A robot's track returns over rollers, each on a stub that sticks out from a 10 mm steel side plate. The stub's root needs support from the beam below it. Datum: the corner where the plate's outer face meets the beam's top.

- The beam is 60 mm wide and reaches 120 mm out.
- The stub's root is 34 mm in diameter and 25 mm long. Its underside is 53 mm above the beam.
- The roller begins 37 mm out; its lowest line is 30 mm above the beam. It must turn freely, with room for mud.
- Under hard braking the track presses on the roller with 0.9 kN, centred 95 mm out.
- Plate, beam and stub are weldable structural steel, coated after welding.
- 800 needed each year.

With 0.9 kN at 95 mm, the stub twists the plate with about 86 N·m. A prop under the root passes that into the beam. It still ends in the plate, but over the whole height from stub to beam, so the plate flexes far less.

The gusset is laser-cut from 6 mm S355, the same family as its neighbours, and welded to all three. Its upright is 53 mm high and 20 mm wide, within the stub's 25 mm root. If the outer edge takes the whole moment, it carries 0.9 × 95 / 20 = 4.3 kN, a mean of 36 MPa over the upright. Being off centre, this force also bends the upright, and the edge itself sees four times the mean, about 140 MPa; S355 yields at 355 MPa.

Beyond the upright the profile drops steeply to 24 mm high at 34 mm out, which keeps about 6 mm from the roller. It then tapers to 8 mm at the end. The foot runs 110 mm along the beam, so the load spreads over a long weld, and stops 10 mm short of the beam's end.

CAD program (build123d, mm):

```python
"""Roller gusset."""

from math import acos, sin, tan
from build123d import *

BEAM_H = 40
BEAM_L = 120
LUG_T = 6
ROLLER_BEAM_DROP, ROLLER_ROOT = 90, 34


def rounding(before, corner, after, radius):
    """Start, middle and end of the arc that rounds a corner."""
    back, on = (before - corner).normalized(), (after - corner).normalized()
    half = acos(back.dot(on)) / 2
    return corner + back * (radius / tan(half)), corner + (back + on).normalized() * (radius / sin(half) - radius), corner + on * (radius / tan(half))


def outline(*corners, plane=Plane.XY):
    """A closed sketch through corners (x, y) or (x, y, radius)."""
    points = [Vector(*c[:2]) for c in corners]
    runs = [rounding(points[k - 1], p, points[(k + 1) % len(points)], c[2]) if len(c) > 2 else (p,) for k, (p, c) in enumerate(zip(points, corners))]
    with BuildSketch(plane) as sketch:
        with BuildLine():
            for k, run in enumerate(runs):
                if (runs[k - 1][-1] - run[0]).length > 1e-6:
                    Line(runs[k - 1][-1], run[0])
                if len(run) > 1:
                    ThreePointArc(*run)
        make_face()
    face = sketch.sketch.face()
    return face if face.normal_at().dot(plane.z_dir) > 0 else -face


height = ROLLER_BEAM_DROP - (BEAM_H + ROLLER_ROOT) / 2
with BuildPart() as gusset:
    extrude(outline((0, 0), (BEAM_L - 10, 0), (BEAM_L - 10, 8, 3), (34, 24, 10), (20, height), (0, height)), LUG_T)

result = gusset.part
```
